- A partition between neighbouring columns of ports in a sheet-metal cage for optical modules. It must also hold the cage together and on to its circuit board.
- Number: 40,000 a year.
- Datum: the cage's mouth (y = 0) and the outside of its floor (z = 0).
- Ports are 14 wide at a pitch of 14.25.
- Floor, z = 0 to 0.25: slots 3.1 × 0.3 at y = 6, 30 and 52. Top sheet, z = 24.75 to 25, ending at y = 47: one at y = 6, and three of 1.06 × 0.3 at y = 13, 26 and 39, under the board's holes. Rear wall, y = 61.9 to 62.1: one at z = 17. The floor bends up into the rear wall.
- Board on the top sheet, 2.4 thick, with its front edge at y = 11.4: plated holes of 0.9 at y = 13, 26, 39 and 52. No solder.
- Latch plates on both sides put keys 3 × 0.25 through this wall at z = 9.3 and 15.7, y = 7, 11, 18, 22, 29 and 33.
- A pulled module loads it with 45 N towards the mouth.
- Cooling air should pass between the columns.

The pitch leaves 0.25 mm for the wall, so it is a flat stamping in nickel silver of that thickness.

Five tabs, 3 long, pass the slots in floor, top sheet and rear wall. They are folded over by about 1 mm once the cage is stacked. That locks the sheets without welding. The lower rear corner is cut off to clear the cage's bend.

Four tails press into the board. Each swells to 0.96 wide, which makes 0.99 across its corners in a 0.9 hole. An eye 0.3 wide and 1.2 long lets it squeeze in and keep pressing, but only along the eye. The tail is solid for 0.3 before the eye and 0.2 beyond it. That metal can't give, and at 0.96 its corners would cut about 0.05 into each side of the hole, through its plating. So the solid ends are 0.8 wide, which is 0.84 across the corners and clears the hole, and the tail reaches 0.96 only over the middle third of the eye. The tails are 2.2 long and end just below the board's far side.

Twelve slots, 0.1 longer than the keys, take the latch plates and carry the module's pull. The remaining area has 34 vents of 2.4: two rows beside the ports and two between the port levels.

CAD program (CadQuery, mm):

```python
"""Cage divider."""

import cadquery as cq

SIDES = (-1, 1)
CAGE_T = 0.25
PORT_H = 8.95
BAND = 6.6
CAGE_H = 2 * (CAGE_T + PORT_H) + BAND
REAR_WALL = 62
CUT = 0.3  # width of slits and slots in the cage
TAIL_Y = (13, 26, 39, 52)
TAIL_W = 0.96  # at the middle of the eye, which lets it give
TAIL_SOLID_W = 0.8  # before and beyond the eye, clear of the hole's plating
TAIL_L = 2.2
TAIL_EYE = 1.2
KEY_Y = (9, 20, 31)
KEY_L = 3
KEY_SHIFT = 2
TAB_Y, TAB_Z, TAB_FOLD = (6, 30, 52), 17, 1.2  # the dividers' tabs are folded over floor, top sheet and rear wall
VENT_D, VENT_Y, BAND_VENT_Y, BAND_VENT_Z = 2.4, range(14, 45, 6), range(5, 36, 3), 1.45
LEG_Z = (BAND - CAGE_T) / 2
DIVIDER_L = REAR_WALL - CAGE_T / 2


def wall_holes():
    """Vents and the slots for the latch plates in an upright wall, in y and z."""
    return (
        cq.Workplane("YZ")
        .pushPoints([(y + s * KEY_SHIFT, CAGE_H / 2 + up * LEG_Z) for y in KEY_Y for s in SIDES for up in SIDES])
        .rect(KEY_L + 0.1, CUT)
        .extrude(CAGE_T, both=True)
        .pushPoints([(y, CAGE_H / 2 + up * z) for row, z in ((VENT_Y, (BAND + PORT_H) / 2), (BAND_VENT_Y, BAND_VENT_Z)) for y in row for up in SIDES])
        .circle(VENT_D / 2)
        .extrude(CAGE_T, both=True)
    )


def tails(places):
    """Press-fit tails along the top of an upright wall; they swell only along the eye."""
    eye = CUT - TAIL_L  # the eye's lower end, from the tip
    half = [
        (TAIL_SOLID_W / 2, -TAIL_L - CAGE_T),
        (TAIL_SOLID_W / 2, eye),
        (TAIL_W / 2, eye + TAIL_EYE / 3),
        (TAIL_W / 2, eye + 2 * TAIL_EYE / 3),
        (TAIL_SOLID_W / 2, eye + TAIL_EYE),
        (TAIL_SOLID_W / 2, -0.5),
        (0.2, 0),
    ]
    outline = half + [(-y, z) for y, z in half[::-1]]
    pins = (
        cq.Sketch()
        .push([(at, CAGE_H + TAIL_L) for at in places])
        .polygon(outline + outline[:1])
        .reset()
        .push([(at, CAGE_H + CUT + TAIL_EYE / 2) for at in places])
        .rect(CUT, TAIL_EYE, mode="s")
        .reset()
    )
    return cq.Workplane("YZ").placeSketch(pins).extrude(CAGE_T / 2, both=True)


def flat_divider(proud):
    """A divider without its folds; its tabs pass the sheets and stand out by proud (0 = flush)."""
    tab_w = 2 * (CAGE_T + proud)
    return (
        cq.Workplane("XY")
        .box(CAGE_T, DIVIDER_L, CAGE_H - 2 * CAGE_T)
        .translate((0, DIVIDER_L / 2, CAGE_H / 2))
        .edges("|X")
        .edges(">Y and <Z")
        .chamfer(2 * CAGE_T)
        .union(
            cq.Workplane("YZ")
            .pushPoints([(y, CAGE_T) for y in TAB_Y] + [(TAB_Y[0], CAGE_H - CAGE_T)])
            .rect(KEY_L, tab_w)
            .extrude(CAGE_T / 2, both=True)
        )
        .union(cq.Workplane("XY").box(CAGE_T, tab_w, KEY_L).translate((0, DIVIDER_L, TAB_Z)))
        .union(tails(TAIL_Y))
        .cut(wall_holes())
    )


x, t = (TAB_FOLD - CAGE_T) / 2, CAGE_T
divider = (
    flat_divider(0)
    .union(
        cq.Workplane("XY")
        .pushPoints([(x, y, -t / 2) for y in TAB_Y] + [(x, TAB_Y[0], CAGE_H + t / 2)])
        .box(TAB_FOLD, KEY_L, t)
    )
    .union(cq.Workplane("XY").box(TAB_FOLD, t, KEY_L).translate((x, REAR_WALL + t, TAB_Z)))
)

result = divider
```
